The right flank of a toy coupe, with door, mirror and rear haunch, leaves the car with the robot's arm. When the car is closed it also links the arm to the nose. Axes: x to the right from the centre line, y forward from the rear axle, z above ground.

- Upper arm: flat face at x = 27.8, with a 2.5 mm screw hole at y = 7, z = 38.4 and a 2.8 mm locating hole at y = 18, z = 32.7. The 2.3 mm screw comes from inside and stands out 6 mm.
- Rear wheel: 34 mm across, x = 29 to 41, axle at y = 0, z = 17.
- Nose: its edge runs from y = 52.2 at z = 7 to y = 49.6 at z = 60. Behind the edge is a tab, x = 32.4 to 33.9, with a 2.8 mm hole at y = 49.8, z = 15.6. It passes up to 50 N vertically.
- The nose also has a spring finger with a ridge at x = 32.4, y = 47.2, from z = 20.4 to 22.6. The panel closes inward and must click behind it with under 10 N.
- Roof side at x = 28.3.
- Nothing may pass x = 47.
- 200,000 are needed each year.

Closing is a straight push inward, so everything that engages points along x. A 2.6 mm peg enters the nose's tab; at 50 N, with about 1.4 mm from door skin to the tab's middle, it bends at some 41 MPa, which is close to the limit of ABS and needs a test. Beside it a hook reaches 0.5 mm behind the finger's ridge, on a pad that runs out to the door's edge.

The panel is a 1.4 mm ABS shell. One screw boss and one shouldered peg seat it on the arm, and the peg keeps it from turning about the screw. In the arm's hole at y = 18 it would fail: at 50 N the load acts 42.8 mm ahead of the screw and the peg would hold only 12.4 mm from it, so the peg would take some 173 N, and a 4 mm post, with a lever of 9.5 mm, would bend at about 260 MPa, six times what ABS bears. So the peg sits at y = 42, z = 34, which is 35.3 mm from the screw, and takes 61 N. It is 3.5 mm across and 3 mm long, on a 6 mm post only 1.4 mm long. With the load 3 mm from the skin, the peg bends at about 23 MPa and the 1.4 mm skin round the post at about 30 MPa; with a post from x = 27.8 the skin would bend at some 79 MPa. A 1.8 mm core runs up the peg, so that the thick post sinks the door's face less.

The peg needs a lug on the upper arm in place of the hole at y = 18, and the arm's designer is asked for it: 9 mm high from z = 29.6, at least 4.8 mm thick, ending at y = 46, with a 3.7 mm hole for the peg in a face at x = 32.8. Ahead of y = 23 the lug keeps outside x = 27, clear of what the robot's fist holds, and behind y = 36 it keeps inside x = 31.8, clear of the scoop. At 61 N it bends at about 18 MPa.

The arch has a radius of 18.7 mm, 1.7 mm more than the tyre, with a raised lip round it. A scoop and a step separate door from haunch. The mirror is moulded on and is the widest point, at x = 42.4; a pocket hollows it.

The mould opens sideways. The undercut behind the hook needs a slide.

CAD program (FreeCAD, mm):

```python
"""Right side panel."""

import math
import FreeCAD as App
import Part
from FreeCAD import Vector

DRAFT = math.tan(math.radians(1))
PANEL = 1.4
SEAM = 0.2                                      # half the gap between panels
FAR = 200
PILOT_D = 1.8
BOSS_D = 4.6
PEG_D = 2.6                                     # locating pegs
WHEEL_R = 17
ARCH_R, ARCH_LIP, RELIEF = 18.7, 2.6, 0.45
DOOR_SEAM = [(52, 7), (49.4, 60)]
SIDE_ROWS = [
    (-16, (25, 50.2), (31.8, 49), (36.2, 40.3), (39.2, 30), (38.8, 13), (36.6, 2)),
    (-5, (25, 50.9), (32, 50), (36.8, 41.3), (39.2, 30), (38.8, 13), (36.6, 2)),
    (6, (25, 49.6), (32.2, 48.8), (36.8, 41), (39, 30), (38.6, 13), (36.4, 2)),
    (16, (25, 47), (32.2, 46.3), (36.3, 39.8), (38.4, 28), (37.8, 13), (35.7, 2)),
    (26, (25, 44.2), (32.3, 43.3), (35.7, 38.4), (37.2, 27), (36.8, 13), (34.7, 2)),
    (38, (25, 43.6), (32.6, 42.7), (35.3, 38), (36.3, 26), (36, 12), (34, 2)),
    (54, (25, 44.4), (33.4, 43.3), (35.4, 37.4), (36.2, 25), (35.8, 12), (33.8, 2))]
SIDE_BLENDS = [2.5, 4, 6, 4]
SIDE_RIM, SIDE_SILL_END = 28.6, (-40, 12)
SCOOP = [((33.6, 25, 25), (-1, 0.12, 0.02)), ((36, 30, 35.6), (-0.3, 0, 1)), ((37, 23.2, 35), (-0.55, -1, -0.33)), ((36, 51, 11), (-1, -0.08, -1)), ((0, 60, 0), (0, 1, 0))]
HAUNCH_FRONT = [((35, 22, 39.5), (-0.82, -0.008, -0.57)), ((35.4, 21.2, 39.8), (-0.5, -1, 0.3)), ((0, 40, 0), (0, 1, 0))]   # the step where the haunch rises from the door
HAUNCH_END, HAUNCH_R = ((SIDE_RIM, -12.6, 45), (0.14, -1, 0.03)), 2
DOOR_HANDLE = [(29, 39.3), (21.8, 39.3), (22.8, 36.2), (30.1, 36.2)]
SILL_LINE = 2.2
MIRROR_ROWS = [(30.2, 37.2, 44.8, 44.4, 48.1), (34, 36.2, 42.8, 44.7, 48), (42.4, 33.2, 36.4, 46.1, 47.8)]   # x, y from and to, z from and to
MIRROR_STALK, MIRROR_POCKET = [(30.2, 37.2), (33.9, 37.4), (33.2, 42.6), (30.2, 44.4)], (38.4, 44.9, 42, 47, 0.9)
HAUNCH_PEG, HAUNCH_PEG_D, HAUNCH_PEG_END = (29.8, 38.6), 2.2, -15.2   # stands free behind the haunch
DOOR_PEG, DOOR_TAB_X = (49.8, 15.6), (32.4, 33.9)   # a peg in the door enters a tab of the nose and passes the vertical load between arm and nose
DOOR_RIDGE = (32.4, 47.2)
DOOR_CATCH_Z = (20.2, 22.6)
DOOR_CATCH, DOOR_RAMP, DOOR_PAD = 0.5, 0.95, 34.4   # how far the door's hook reaches behind the ridge, the run of its ramp, and the face on which it stands
ARM_OUT = 27.8
PANEL_SCREW, PANEL_PEG = (7, 38.4), (42, 34)    # the peg sits far ahead of the screw, to hold the panel against the load at the nose's tab
ARM_LUG = 32.8                                  # face of the arm's lug, on which the peg's post stands
PANEL_PEG_D, PANEL_PEG_L, PANEL_PEG_CORE, PANEL_POST_D = 3.5, 3, 1.8, 6


def spot(axis, s, a, b):
    return Vector(*{"x": (s, a, b), "y": (a, s, b), "z": (a, b, s)}[axis])


def square(a0, b0, a1, b1, r=0):
    return [(a0, b0, r), (a1, b0, r), (a1, b1, r), (a0, b1, r)]


def corners(points):
    """For each corner: its place, the ways in and out, the step that sets it 1 mm inward, and the tangent of half its turn."""
    p = [Vector(q[0], q[1], 0) for q in points]
    hand = math.copysign(1, sum(a.cross(b).z for a, b in zip(p, p[1:] + p[:1])))
    for before, here, after in zip(p[-1:] + p, p, p[1:] + p[:1]):
        u, v = (here - before).normalize(), (after - here).normalize()
        yield here, u, v, Vector(0, 0, hand).cross(u + v) / (1 + u.dot(v)), hand * u.cross(v).z / (1 + u.dot(v))


def outline(axis, s, points, inset=0):
    """A closed outline through corners (a, b) or (a, b, radius), set in by inset."""
    ends, edges = [], []
    for point, (here, u, v, inward, turn) in zip(points, corners(points)):
        if abs(turn) < 1e-9:
            continue
        r = max(point[2] - math.copysign(1, turn) * inset, 0.1) if len(point) > 2 and point[2] else 0
        here = here + inward * inset
        start, end = here - u * (r * abs(turn)), here + v * (r * abs(turn))
        chord = (start + end) * 0.5
        middle = chord + (here - chord) * (1 / (1 + math.hypot(1, turn)))
        ends.append([spot(axis, s, q.x, q.y) for q in (start, middle, end)])
    for (start, middle, end), (following, _, _) in zip(ends, ends[1:] + ends[:1]):
        if (end - start).Length > 1e-6:
            edges.append(Part.Arc(start, middle, end).toShape())
        edges.append(Part.makeLine(end, following))
    return Part.Wire(edges)


def prism(axis, points, *levels):
    """An outline carried along the axis through levels: s, or (s, inset) for draft."""
    if not any(isinstance(level, tuple) for level in levels):
        start, end = levels
        return Part.Face(outline(axis, start, points)).extrude(spot(axis, end - start, 0, 0))
    return Part.makeLoft([outline(axis, s, points, inset) for s, inset in levels], True, True)


def drafted(start, end):
    """Levels from start, where a prism is widest, to end."""
    return [(start, 0), (end, DRAFT * abs(end - start))]


def turned(axis, centre, *profile):
    """A round body about centre, through (diameter, s)."""
    points = [spot(axis, s, centre[0] + d / 2, centre[1]) for d, s in [(0, profile[0][1]), *profile, (0, profile[-1][1])]]
    return Part.Face(Part.makePolygon(points + points[:1])).revolve(points[0], spot(axis, 1, 0, 0), 360)


def rod(axis, centre, d, start, end):
    return turned(axis, centre, (d, start), (d, end))


def cone(axis, centre, d, start, end):
    """A boss or core pin that is d across at start and drafted toward end."""
    return turned(axis, centre, (d, start), (d - 2 * DRAFT * abs(end - start), end))


def facets(planes, grow=0):
    """The convex body behind planes (point, outward normal), each moved out by grow."""
    body = Part.makeBox(2 * FAR, 2 * FAR, 2 * FAR, Vector(-FAR, -FAR, -FAR))
    for point, normal in planes:
        way = Vector(*normal).normalize()
        body = body.cut(Part.makeCylinder(5 * FAR, 5 * FAR, Vector(*point) + way * grow, way))
    return body


def between(rows, s):
    """The points of a table of sections at station s, and how fast they move, on smooth curves through its rows."""
    k = min(max(sum(row[0] <= s for row in rows) - 1, 0), len(rows) - 2)
    chord = lambda i, j: (Vector(*rows[i + 1][j]) - Vector(*rows[i][j])) / (rows[i + 1][0] - rows[i][0])
    slope = lambda i, j: (chord(max(i - 1, 0), j) + chord(min(i, len(rows) - 2), j)) / 2
    h = rows[k + 1][0] - rows[k][0]
    t = (s - rows[k][0]) / h
    for j in range(1, len(rows[0])):
        p, q, c = slope(k, j), slope(k + 1, j), chord(k, j)
        u, v = c * 3 - p * 2 - q, p + q - c * 2
        yield Vector(*rows[k][j]) + (p + u * t + v * (t * t)) * (t * h), p + u * (2 * t) + v * (3 * t * t)


def hull(axis, rows, blends, back, wall, count):
    """A sculpted body, lofted through rows (s, point, point, ...). Each inner corner is blended over its length in blends;
    back closes the sections; wall sets the skin in (or out, if negative)."""
    sections = []
    for i in range(count):
        s = rows[0][0] + (rows[-1][0] - rows[0][0]) * i / (count - 1)
        points, rates = zip(*between(rows, s))
        skin, lengths = [], []
        for k, ((here, u, v, inward, turn), rate) in enumerate(zip(corners([*((p.x, p.y) for p in points), *back]), rates)):
            if k in (0, len(points) - 1):
                way = u if k else v
                inward = (inward - way * inward.dot(way)).normalize()
            else:
                lengths.append(max(blends[k - 1] - wall * turn, 0.3 * blends[k - 1]))
            place = here + inward * (wall * math.hypot(1, rate.dot(inward) / inward.Length))
            skin.append(spot(axis, s, place.x, place.y))
        edges, start = [], skin[0]
        for before, here, after, length in zip(skin, skin[1:], skin[2:], lengths):
            a, b = [here + (q - here) * (0.47 * math.tanh(length / 0.47 / (q - here).Length)) for q in (before, after)]
            blend = Part.BezierCurve()
            blend.setPoles([a, here, b])
            edges += [Part.makeLine(start, a), blend.toShape()]
            start = b
        rest = [start, skin[-1], *(spot(axis, s, *p) for p in back), skin[0]]
        sections.append(Part.Wire(edges + [Part.makeLine(p, q) for p, q in zip(rest, rest[1:])]))
    return Part.makeLoft(sections, True, False, False, 8)


def rounded(shape, r, where):
    """A body with a fillet on each edge whose middle satisfies where."""
    body = shape.Solids[0]
    return body.makeFillet(r, [edge for edge in body.Edges if where(edge.CenterOfMass)])


def cone_through(axis, centre, r, start, end):
    """An opening of radius r at end, drafted wider toward start."""
    return cone(axis, centre, 2 * (r + DRAFT * abs(end - start)), start, end)


def boss(axis, centre, root, face, d=BOSS_D):
    """A boss that is d across at its face."""
    return turned(axis, centre, (d + 1.2 * DRAFT * abs(face - root), root), (d, face))


def peg(axis, centre, d, root, tip):
    way = math.copysign(1, tip - root)
    return turned(axis, centre, (d, root), (d, tip - way * 0.4), (d - 0.8, tip))


def pilot(axis, centre, mouth, end):
    """The drafted hole in which a screw cuts its thread."""
    way = math.copysign(1, end - mouth)
    return turned(axis, centre, (PILOT_D + 0.8, mouth - way * 0.1), (PILOT_D + 0.05, mouth + way * 0.3), (PILOT_D + 0.05 - 1.2 * DRAFT * abs(end - mouth), end))


def side_skin(wall):
    return hull("y", SIDE_ROWS, SIDE_BLENDS, [(25, 2)], wall, 15)


def side_body(wall):
    return side_skin(wall).common(facets([HAUNCH_END], -wall)).cut(facets(SCOOP, wall))


def side_limits():
    return prism("x", [SIDE_SILL_END, *((y - SEAM, z) for y, z in DOOR_SEAM), (SIDE_SILL_END[0], 70)], (SIDE_RIM, 0.1), (46, -0.1))


def door_hook():
    """It stands on a pad that runs out to the door's edge."""
    (x, y), (low, high) = DOOR_RIDGE, DOOR_CATCH_Z
    crest = (x - DOOR_RAMP * DOOR_CATCH - 0.07, y + DOOR_CATCH)
    plan = [(DOOR_PAD + 0.8, y - 1.9), (DOOR_PAD + 0.8, y + 3.7), (DOOR_PAD + 0.08, y + 3.7), (DOOR_PAD, y - 0.1), (x + 0.03, y - 0.1), crest, (crest[0] - 1.3, y - 0.5), (crest[0] - 1.3, y - 1.75)]
    return prism("z", plan, low, high).common(prism("x", square(y - 3, low + 0.02, y + 5, high - 0.02), *drafted(DOOR_PAD + 1, x - 3)))


def door_mirror():
    sections = [outline("x", x, square(y0, z0, y1, z1, 0.4)) for x, y0, y1, z0, z1 in MIRROR_ROWS]
    return [Part.makeLoft(sections, True, True), prism("z", MIRROR_STALK, (41.4, 0.1), (46, 0.15))]


def mirror_pocket():
    return prism("x", square(*MIRROR_POCKET), *drafted(MIRROR_ROWS[0][0] - 0.5, MIRROR_ROWS[1][0] - 1.2))


def make_right_side():
    (y0, z0), (y1, z1) = DOOR_SEAM[0], SIDE_SILL_END
    side = rounded(side_skin(0).common(facets([HAUNCH_END])), HAUNCH_R, lambda p: p.y < -10 and p.x > 26 and p.z > 3)
    sill = prism("x", [(y0 + 1, 3), (y0 + 1, z0 + SILL_LINE), (10, z0 + SILL_LINE + (z1 - z0) * (10 - y0) / (y1 - y0)), (10, 3)], 30, 42)
    trim = sill.fuse(rod("x", (0, WHEEL_R), 2 * (ARCH_R + ARCH_LIP), 31, 41))
    side = side.fuse(trim.common(side_skin(-RELIEF)).common(facets([HAUNCH_END], -HAUNCH_R - 0.2)))
    side = side.cut(facets(HAUNCH_FRONT))
    side = side.fuse(prism("x", DOOR_HANDLE, 33, 41).common(side_skin(-0.8)))
    side = side.cut(facets(SCOOP))
    for body in door_mirror():
        side = side.fuse(body)
    side = side.cut(side_body(PANEL)).cut(mirror_pocket())
    side = side.common(side_limits())
    side = side.cut(cone_through("x", (0, WHEEL_R), ARCH_R, 20, 42))
    for body in (peg("y", HAUNCH_PEG, HAUNCH_PEG_D, -11.8, HAUNCH_PEG_END), peg("x", DOOR_PEG, PEG_D, 35.2, DOOR_TAB_X[0] - 1.6), door_hook()):
        side = side.fuse(body)
    x, z = HAUNCH_PEG
    side = side.fuse(prism("x", square(-13.3, z - 1.6, -12, z + 1.6), SIDE_RIM, x + 1.3))
    skin = side_skin(1)
    for place, face, d in ((PANEL_SCREW, ARM_OUT, BOSS_D), (PANEL_PEG, ARM_LUG, PANEL_POST_D)):
        side = side.fuse(boss("x", place, 40, face, d).common(skin))
    side = side.fuse(peg("x", PANEL_PEG, PANEL_PEG_D, ARM_LUG, ARM_LUG - PANEL_PEG_L))
    side = side.cut(cone("x", PANEL_PEG, PANEL_PEG_CORE, ARM_LUG - PANEL_PEG_L - 0.1, ARM_LUG + 1.2))
    side = side.cut(pilot("x", PANEL_SCREW, ARM_OUT, ARM_OUT + 7.4))
    return side.removeSplitter()


result = make_right_side()
Part.show(result)
```
